Upper housing of a micro servo. Datum: output axis, z = 0 at the seam.

- Seam: metal body, x −6 to 16.8, 12.2 wide. Four 1.2 mm tapping screws at x −4.65 and 15.45, y ±4.75, reach z 4.55.
- Panel face z 2.5; two M2 screws at x 5.4 ± 14.
- Inner deck, 0.8 thick, x −4.7 to 15.82, 10.24 wide, notched to radius 1.08 at the screws, rests on the body; grip and clamp it.
- Bearing 5 x 8 x 2, underside z 9.4, 65 N radial.
- Gear pin Ø1.2 at x 6, top z 10.8, 34 N.
- Wheels: on axis Ø9.9 to z 7.65; at x 6 Ø9.6 to z 4.4, then pinion Ø3.9 to z 7.6. Motor shaft at x 11.7 to z 2.9.
- Gear's lug, radius 4.8, 1.6 wide, z 7.65 to 9.2, points to −x: stop it at ±100° against 0.235 N m.
- Horn turns above z 13.2. Label 6 x 10.9 on top.
- 0 to 55 °C, dust; 200,000 a year.

Bearing seat, pin hole, travel stop and panel ears all belong in one piece, and at 200,000 a year one moulding in PBT with 30% glass gives them without machining. Walls are about 1 mm with 0.5° of draft.

The ears are 2.1 mm thick with 2.2 mm holes, slotted to the tips. The roof is flat round the tower and slopes down over the motor end, where the label lies in a 0.15 mm recess.

An 11.9 mm tower covers the output wheel, with a small lobe for the pinion. The side walls are scalloped to 10.3 mm round the largest wheel. Above the teeth only the lug's swing and the bearing's way in are hollow; the rib left standing ends the swing at ±100°. It sets the material: 0.235 N m at radius 4.35 mm is 54 N on 0.77 x 1.35 mm, about 52 MPa. ABS yields at about 45 MPa, less at 55 °C; PBT with 30% glass is good for about 90 MPa at 55 °C, 1.7 times the load. The cover weighs 1.8 g in it, 0.6 g more than in ABS.

The bearing seat, some four times as stiff as in ABS, is only 0.02 mm tight, and its shoulder touches only the outer ring. The pin enters 3.05 mm, 0.2 mm of it lead-in, so 34 N presses with about 10 MPa. Steps in the screw bosses are 0.02 mm lower than the deck is thick, so the screws clamp it.

The model, in CadQuery:

```python
"""Top cover, moulded in PBT with 30% glass. Origin: on the output axis, at the seam. The heights among the constants are from the servo's base, 16.5 below it; at() converts them."""

import math
import cadquery as cq

CASE_L, CASE_W, CORNER_R = 22.8, 12.2, 0.4
CABLE_END = -6.0
LABEL_END = CABLE_END + CASE_L
CASE_MID = CABLE_END + CASE_L / 2
TOP_SEAM = 16.5
ROOF, EAVE, SLOPE_X = 23.8, 22.2, 10.0
TOWER_TOP = 28.5
RING_TOP = 28.9
DRAFT = 0.5
LEAN = math.tan(math.radians(DRAFT))
EDGE_R, INSIDE_R = 0.15, 0.25
FIT = 0.05
LEAD_IN, LEAD_IN_L = 0.2, 0.3  # across and along
EAR_SPAN, EAR_Z, EAR_T = 32.0, 19.0, 2.1
EAR_PITCH, EAR_HOLE_D, EAR_SLOT = 28.0, 2.2, 1.2  # clearance for M2
EJECTOR_D, EJECTOR_Y, EJECTOR_DEPTH = 2.2, 3.9, 0.05
TOWER_D, LOBE_D, LOBE_BLEND = 11.9, 6.1, 0.3
RING_FOOT_D, RING_TOP_D, SHAFT_HOLE_D = 8.2, 7.2, 5.4
DIMPLE_X, DIMPLE_D, DIMPLE_DEPTH, PIP_D, PIP_H = 5.3, 2.2, 0.4, 0.9, 0.25
SLOPE = math.degrees(math.atan2(ROOF - EAVE, LABEL_END - SLOPE_X))
RECESS_L, RECESS_W, RECESS_DEPTH = 6.2, 11.3, 0.15
COVER_WALL = 1.0
NIP = 0.02  # the walls grip the deck's edge, and the steps in the four screw bosses clamp it on the middle case's lugs
WHEEL_ROOM_D, GEAR_ROOM_D, PINION_ROOM_D, TOWER_CEILING = 10.3, 10.1, 4.4, 25.9
STOP_Z = 24.35  # underside of the rib in the tower that ends the travel and carries the gear pin
THRUST_D, THRUST_H = 2.2, 0.1  # pad round the gear pin's hole, which keeps the pinion's teeth off the rib
BOSS_FOOT_R, BOSS_R, BOSS_BLEND, PILOT_D, PILOT_TOPS = 1.1, 1.7, 0.3, 1.0, (22.8, 21.6)
SCREW_INSET = 1.35
SCREW_HOLE_D = 1.3
SCREWS = [(CASE_MID + sx * (CASE_L / 2 - SCREW_INSET), sy * (CASE_W / 2 - SCREW_INSET)) for sx in (-1, 1) for sy in (-1, 1)]
STAGES = [(0.3, 7, 31), (0.3, 8, 32), (0.3, 9, 31), (0.4, 7, 23)]
PIN_X = STAGES[3][0] * (STAGES[3][1] + STAGES[3][2]) / 2
PIN_D, PIN_L, PIN_Z, PIN_END_ROOM = 1.2, 12, 15.3, 0.25  # hardened, pressed to height, a push fit in the cover
BREAK = 0.1  # a side: taper of the dimple and its pip, widening at the mouth of the pin hole
STOP = 100
STOP_LUG_W = 1.6
MR85 = (5, 8, 2, 5.8, 7.2)
UPPER_BEARING_Z = TOWER_CEILING
SEAT_GRIP = 0.02  # across; little, as the glass-filled seat is stiff
RING_RELIEF = 0.1
DECK_T = 0.8
LABEL_R = 0.3


def chamber(boss_r, wall, height):
    """The inside of the top cover between its four screw bosses, drafted from the seam up."""
    outline = (
        cq.Sketch()
        .push([(CASE_MID, 0)])
        .rect(CASE_L - 2 * wall, CASE_W - 2 * wall)
        .reset()
        .push(SCREWS)
        .circle(boss_r, mode="s")
        .reset()
        .clean()
        .vertices()
        .fillet(BOSS_BLEND)
    )
    return cq.Workplane().placeSketch(outline).extrude(height, taper=DRAFT)


def keyhole(d, lobe_d):
    """Plan of the tower or its inside: a circle on the output axis and a lobe round the gear pin, blended."""
    return (
        cq.Sketch()
        .circle(d / 2)
        .push([(PIN_X, 0)])
        .circle(lobe_d / 2)
        .reset()
        .clean()
        .vertices(">Y or <Y")
        .fillet(LOBE_BLEND)
    )


def slope_plane(z0=0.0):
    """The middle of the sloping roof, for a piece whose origin is z0 above the base."""
    c, s = math.cos(math.radians(SLOPE)), math.sin(math.radians(SLOPE))
    return cq.Workplane(cq.Plane(((SLOPE_X + LABEL_END) / 2, 0, (ROOF + EAVE) / 2 - z0), (c, 0, -s), (s, 0, c)))


def at(z, x=0):
    return cq.Workplane("XY", origin=(x, 0, z - TOP_SEAM))


ear_low, roof, eave = EAR_Z - TOP_SEAM, ROOF - TOP_SEAM, EAVE - TOP_SEAM
ear_high, ear_in = ear_low + EAR_T, EAR_T * LEAN
tips = (CASE_MID - EAR_SPAN / 2, CASE_MID + EAR_SPAN / 2)

# Body with ears and sloping roof; the ends lean in from the ears' undersides, the sides from the seam
side_lean = (roof + 1) * LEAN
sides = (
    cq.Workplane("YZ")
    .polyline([(-CASE_W / 2, 0), (CASE_W / 2, 0), (CASE_W / 2 - side_lean, roof + 1), (-CASE_W / 2 + side_lean, roof + 1)])
    .close()
    .extrude(EAR_SPAN, both=True)
)
cover = (
    cq.Workplane("XZ")
    .polyline([
        (CABLE_END + ear_low * LEAN, 0), (LABEL_END - ear_low * LEAN, 0), (LABEL_END, ear_low), (tips[1], ear_low),
        (tips[1] - ear_in, ear_high), (LABEL_END, ear_high), (LABEL_END - (eave - ear_high) * LEAN, eave), (SLOPE_X, roof),
        (CABLE_END + (roof - ear_high) * LEAN, roof), (CABLE_END, ear_high), (tips[0] + ear_in, ear_high), (tips[0], ear_low),
        (CABLE_END, ear_low),
    ])
    .close()
    .extrude(CASE_W, both=True)
    .intersect(sides)
)
cover = cover.edges().filter(lambda e: abs(e.tangentAt(0).z) > 0.99).fillet(CORNER_R)
cover = (
    cover.edges()
    .filter(lambda e: e.BoundingBox().zmin > eave - 0.01 and abs(e.Center().x - SLOPE_X) >= 0.01)
    .fillet(EDGE_R)
)

# Tower and lobe
tower = (
    at(ROOF - COVER_WALL / 2)
    .placeSketch(keyhole(TOWER_D, LOBE_D))
    .extrude(TOWER_TOP - ROOF + COVER_WALL / 2, taper=DRAFT)
    .faces(">Z")
    .edges()
    .fillet(EDGE_R)
)
dimple = cq.Vector(DIMPLE_X, 0, TOWER_TOP - DIMPLE_DEPTH - TOP_SEAM)
cover = (
    cover.union(tower)
    .union(cq.Solid.makeCone(RING_FOOT_D / 2, RING_TOP_D / 2, RING_TOP - TOWER_TOP, cq.Vector(0, 0, TOWER_TOP - TOP_SEAM)))
    .cut(cq.Solid.makeCone(DIMPLE_D / 2 - BREAK, DIMPLE_D / 2, DIMPLE_DEPTH, dimple))
    .union(cq.Solid.makeCone(PIP_D / 2, PIP_D / 2 - BREAK, PIP_H, dimple))
)

# Recess for the label
label = cq.Sketch().rect(RECESS_L, RECESS_W).vertices().fillet(LABEL_R).reset().faces().val()
label = label.moved(slope_plane(TOP_SEAM).workplane(offset=-RECESS_DEPTH).plane.location)
cover = cover.cut(cq.Solid.extrudeLinear(label, cq.Vector(0, 0, 1)))

# Ears: holes, slots and the marks of the ejector pins
ears = at(EAR_Z, CASE_MID)
cover = (
    cover.cut(ears.rarray(EAR_PITCH, 1, 2, 1).circle(EAR_HOLE_D / 2).extrude(EAR_T))
    .cut(at(EAR_Z, CASE_MID).rarray(EAR_SPAN, 1, 2, 1).rect(EAR_SPAN - EAR_PITCH, EAR_SLOT).extrude(EAR_T))
    .cut(at(EAR_Z, CASE_MID).rarray(EAR_PITCH, 2 * EJECTOR_Y, 2, 2).circle(EJECTOR_D / 2).extrude(EJECTOR_DEPTH))
)

# Gear chamber, and the steps in the bosses for the deck
above = slope_plane(TOP_SEAM).workplane(offset=-COVER_WALL - RECESS_DEPTH).rect(CASE_L, CASE_W).extrude(CASE_W)
hollow = (
    chamber(BOSS_R, COVER_WALL, roof - COVER_WALL)
    .cut(above)
    .edges()
    .filter(lambda e: e.BoundingBox().zmin > 1)
    .fillet(INSIDE_R)
    .union(chamber(BOSS_FOOT_R, COVER_WALL, DECK_T - NIP))
)
cover = cover.cut(hollow)

# The walls are scalloped round the second wheel, and the tower is hollow
cover = cover.cut(cq.Workplane().circle(WHEEL_ROOM_D / 2).extrude(roof - COVER_WALL, taper=DRAFT))
cover = cover.cut(
    at(ROOF - COVER_WALL)
    .placeSketch(keyhole(GEAR_ROOM_D, PINION_ROOM_D))
    .extrude(STOP_Z - ROOF + COVER_WALL, taper=DRAFT)
)

# Above the teeth only the stop lug's swing and the bearing's way are hollow; the ends of the rib that is left are the stops
stop_c, stop_s = math.cos(math.radians(STOP)), math.sin(math.radians(STOP))
apex = (STOP_LUG_W / 2 + (TOWER_CEILING - STOP_Z) * LEAN) / stop_s
swing = [
    (apex, 0), (apex - TOWER_D * stop_c, TOWER_D * stop_s), (-TOWER_D, TOWER_D),
    (-TOWER_D, -TOWER_D), (apex - TOWER_D * stop_c, -TOWER_D * stop_s),
]
way = (
    cq.Sketch()
    .face(cq.Wire.makePolygon([cq.Vector(x, y, 0) for x, y in swing], close=True))
    .circle(GEAR_ROOM_D / 2 - (STOP_Z - ROOF + COVER_WALL) * LEAN, mode="i")
    .circle(MR85[1] / 2 + FIT)
    .clean()
)
cover = cover.cut(at(STOP_Z).placeSketch(way).extrude(TOWER_CEILING - STOP_Z, taper=DRAFT))

# Seat for the MR85 bearing, clear of its inner ring, and the shaft's hole
seat_r, seat_z = (MR85[1] - SEAT_GRIP) / 2, UPPER_BEARING_Z - TOP_SEAM
shoulder = seat_z + MR85[2]
seat = (
    cq.Workplane("XZ")
    .polyline([
        (0, seat_z), (MR85[1] / 2 + FIT / 2, seat_z), (seat_r, seat_z + 2 * LEAD_IN), (seat_r, shoulder), (MR85[4] / 2 - LEAD_IN, shoulder),
        (MR85[4] / 2 - LEAD_IN, shoulder + RING_RELIEF), (SHAFT_HOLE_D / 2, shoulder + RING_RELIEF),
        (SHAFT_HOLE_D / 2, RING_TOP - TOP_SEAM), (0, RING_TOP - TOP_SEAM),
    ])
    .close()
    .revolve(360, (0, 0, 0), (0, 1, 0))
)
cover = cover.cut(seat)

# Pad and hole for the gear pin, pilot holes for the case screws
pad_z = STOP_Z - THRUST_H
cover = (
    cover.union(at(pad_z, PIN_X).circle(THRUST_D / 2).extrude(THRUST_H))
    .cut(at(pad_z, PIN_X).circle(PIN_D / 2).extrude(PIN_Z + PIN_L + PIN_END_ROOM - pad_z))
    .cut(cq.Solid.makeCone(PIN_D / 2 + BREAK, PIN_D / 2, LEAD_IN, cq.Vector(PIN_X, 0, pad_z - TOP_SEAM)))
)
for pair, top in zip((SCREWS[:2], SCREWS[2:]), PILOT_TOPS):
    depth = top - TOP_SEAM
    for x, y in pair:
        cover = cover.cut(cq.Solid.makeCone(PILOT_D / 2, PILOT_D / 2 - 1.2 * LEAN * depth, depth, cq.Vector(x, y, 0)))
for x, y in SCREWS:
    cover = cover.cut(cq.Solid.makeCone(SCREW_HOLE_D / 2, PILOT_D / 2 - FIT, LEAD_IN_L, cq.Vector(x, y, 0)))

result = cover
```
